Two flat halves of a card wallet must be drawn together at their left end, whatever the number of cards between them. Design the elastic member that does it.

- Each half has a 1 mm pin, 14 mm long, lying across a groove 57.3 mm in from the left edge.
- The grooves are 9 mm wide and 1.9 mm deep, and closed by a cover. They end at the edge in a sill rounded R1.
- The way round both pins and both sills, out and back, measures 239 mm with the halves shut. Each millimetre of opening adds 2 mm.
- The halves open by 0.8 to 7.6 mm. Over that range the pull should stay between 3.5 and 6.5 N.
- Stretch stays between 10 and 35%, so that the member neither goes slack nor tires early.
- It slides in the grooves thousands of times, in sweat and body heat.

A flat loop of woven polyester elastic bears on each pin over its whole width and needs no holes, which would cut the weave. The tape is 8 mm wide, which leaves 1 mm of play in the groove, and 0.5 mm thick.

Sewn to a relaxed girth of 197 mm, it is stretched by 22% round one card and 29% at 7.6 mm of opening. Assuming 0.29 N per mm of ply width at 25% stretch, its two plies pull 0.29 × 16 × 22/25 = 4.1 N and 5.4 N. The bought tape must be measured to confirm this.

The ends overlap by 15 mm, starting 2 mm from the front pin. There the band is three plies, about 1.5 mm, and still clears the 1.9 mm groove. The lap lies some 40 mm from the sill, so it never has to bend round it.

The tape is cut relaxed and over-long, sewn at marks and trimmed; the marks set the preload.

CAD program (CadQuery, mm):

```python
"""Main band. Drawn as fitted; it is sewn relaxed, shorter by its stretch."""

from math import asin, atan2, cos, hypot, pi, sin
import cadquery as cq

FRAME_T = 2.5
WIDTH = 8  # tape width
REACH = 59  # from the mouth to the pin's seat
WEB_T = 0.5
LOOP_LAP = 15
LAP_START = 2
PIN_D = 1
PIN_AHEAD = 1.7  # from the seat's middle to the pin, which the seat's round ends centre
SILL_R = 1
LAP_PLAY = 0.02
CARD_T = 0.76
CARDS = 7
GAP = CARDS * CARD_T
PLY_PITCH = WEB_T + LAP_PLAY
PIN_Z = GAP / 2 + FRAME_T - WEB_T - PIN_D / 2


def taut_line(rounds):
    """A line in XZ drawn taut past each (x, z, radius) in turn; a negative radius turns it clockwise."""
    runs = []
    for (xa, za, radius_a), (xb, zb, radius_b) in zip(rounds, rounds[1:]):
        dx, dz = xb - xa, zb - za
        right = atan2(dz, dx) + asin((radius_a - radius_b) / hypot(dx, dz)) - pi / 2
        runs.append((
            (xa + radius_a * cos(right), za + radius_a * sin(right)),
            (xb + radius_b * cos(right), zb + radius_b * sin(right)),
        ))
    line = cq.Workplane("XZ").moveTo(*runs[0][0]).lineTo(*runs[0][1])
    for start, end in runs[1:]:
        line = line.tangentArcPoint(start, relative=False).lineTo(*end)
    return line.wire().val()


def loop_path(reach):
    """The outer ply runs from the lap round both sills to the rear pin, the inner ply back round the front pin."""
    pin_x, pin_r = reach - PIN_AHEAD, (PIN_D + WEB_T) / 2
    inner, outer = SILL_R + WEB_T / 2, SILL_R + WEB_T / 2 + PLY_PITCH
    lap_x, lap_z = pin_x - LAP_START, PIN_Z + pin_r
    z = lap_z - PLY_PITCH - outer
    return taut_line([(lap_x, z + outer, 0), (SILL_R, z, outer), (SILL_R, -z, outer), (pin_x, -PIN_Z, pin_r),
                      (SILL_R, -z, -inner), (SILL_R, z, -inner), (pin_x, PIN_Z, pin_r), (lap_x - LOOP_LAP, lap_z, 0)])


path = loop_path(REACH)

result = (
    cq.Workplane(cq.Plane(origin=path.startPoint(), xDir=(0, 1, 0), normal=path.tangentAt(0)))
    .rect(WIDTH, WEB_T)
    .sweep(path, transition="transformed")
)
```
